This cover closes the terminal box on a pump motor and takes the supply conduit. Datum: centre of its joint face; x across, y up, z outward.

- Base: 60 × 94 mm rim, 3 mm wide, and 5.5 mm thick at its M3 threads, which lie at x ±24.5, y ±41.5. A 0.8 mm gasket lies between and insulates the cover.
- Screws: M3 × 18, on toothed washers 6 mm across and 0.4 mm thick. They must also earth the cover, which is painted.
- Conduit: a half-inch fitting through a 22.2 mm hole in the −x side, centred at y −20, z 13.7, with a locknut up to 29 mm across inside.
- Contents: a terminal board reaching z 18.2, with leads bent over it.
- Depth limit 40 mm. Coolant splashes it.
- Make 3,000 a year.

The cover is a thin box with one side hole, so it is die cast in A380 with 1.8 mm walls, and a slide in the die forms the conduit hole. At 30.5 mm deep it leaves about 10 mm over the terminal board for the leads.

The corners are notched, and the screws sit low in them at z 11.3. An M3 × 18 then passes 11.3 mm of cover, 0.4 mm of washer and 0.8 mm of gasket, and fills the base's 5.5 mm of thread.

Each screw seat is spot faced 0.3 mm deep and 8 mm wide and left unpainted. The toothed washers bite there, and the screws carry the earth bond past the gasket.

Round the conduit hole the wall thickens to 3.3 mm over a width of 34 mm. This gives the locknut a flat seat, and holds it inward of the base's rim.

The model, in build123d:

```python
"""Box cover."""

from build123d import *

UP = (Align.CENTER, Align.CENTER, Align.MIN)
DOWN = (Align.CENTER, Align.CENTER, Align.MAX)
CLEAR = {3: 3.4, 4: 4.5, 5: 5.5, 8: 9}  # clearance holes, by screw
BOX = (60, 94)
BOX_R = 3
BOX_DRAFT = 1.5
LID_H = 30.5
LID_SEAT = 11.3
NOTCH = 10
LID_SCREWS = (BOX[0] - NOTCH - 1, BOX[1] - NOTCH - 1)
CONDUIT_D = 22.2  # knockout size for a 1/2 in conduit fitting
CONDUIT = (-20, 13.7)
LID_WALL = 1.8
NUT_SEAT = (34, 3.3)  # width and wall of the locknut's seat, which stands clear of the gasket and the base's rim
SKIM = 0.3  # cut off the faces that carry the earth bond, which stay bare
LID_SPOT = 8
CORNER = (NOTCH + 1.5, 5)  # the screws' corner blocks, and their radius


def box_outline(inset=0):
    with BuildSketch() as s:
        RectangleRounded(BOX[0] - 2 * inset, BOX[1] - 2 * inset, BOX_R)
    return s.sketch


def box_corners(size, radius):
    with BuildSketch() as s:
        with GridLocations(*BOX, 2, 2):
            RectangleRounded(2 * size, 2 * size, radius)
    return s.sketch


def lid_body():
    with BuildPart() as p:
        extrude(box_outline(), amount=LID_H, taper=1)
        with BuildSketch(Plane.XY.offset(LID_SEAT + SKIM)):
            add(box_corners(NOTCH, 3))
        extrude(amount=LID_H, taper=-BOX_DRAFT, mode=Mode.SUBTRACT)
        uprights = [e for e in p.edges() if e.bounding_box().size.Z > 10 and e.bounding_box().min.Z > LID_SEAT]
        fillet([e for e in uprights if min(BOX[0] / 2 - abs(e.center().X), BOX[1] / 2 - abs(e.center().Y)) < 1], 1.6)
        fillet(p.edges().group_by(Axis.Z)[-1], 1.5)
    return p.part


def lid_room():
    with BuildPart() as p:
        extrude(box_outline(LID_WALL), amount=LID_H - LID_WALL, taper=BOX_DRAFT)
        extrude(box_corners(*CORNER), amount=LID_H, taper=-BOX_DRAFT, mode=Mode.SUBTRACT)
        fillet(p.edges().group_by(Axis.Z)[-1], 1)
        with BuildSketch():
            with Locations((-BOX[0] / 2, CONDUIT[0])):
                RectangleRounded(2 * NUT_SEAT[1], NUT_SEAT[0], 1)
        extrude(amount=LID_H, taper=-BOX_DRAFT, mode=Mode.SUBTRACT)
        with GridLocations(*LID_SCREWS, 2, 2):
            Cone(CLEAR[3] / 2 + 0.4, CLEAR[3] / 2, LID_SEAT + SKIM, align=UP)
    return p.part


def conduit_hole(length=5):
    with BuildPart() as p:
        with Locations(Plane.YZ.offset(-BOX[0] / 2 + 5)), Locations(CONDUIT):
            Cylinder(CONDUIT_D / 2, length, align=DOWN)
    return p.part


with BuildPart() as p:
    add(lid_body())
    add([lid_room(), conduit_hole()], mode=Mode.SUBTRACT)
    with Locations((0, 0, LID_SEAT)), GridLocations(*LID_SCREWS, 2, 2):
        Cylinder(LID_SPOT / 2, 2 * SKIM, align=UP, mode=Mode.SUBTRACT)

result = p.part
```
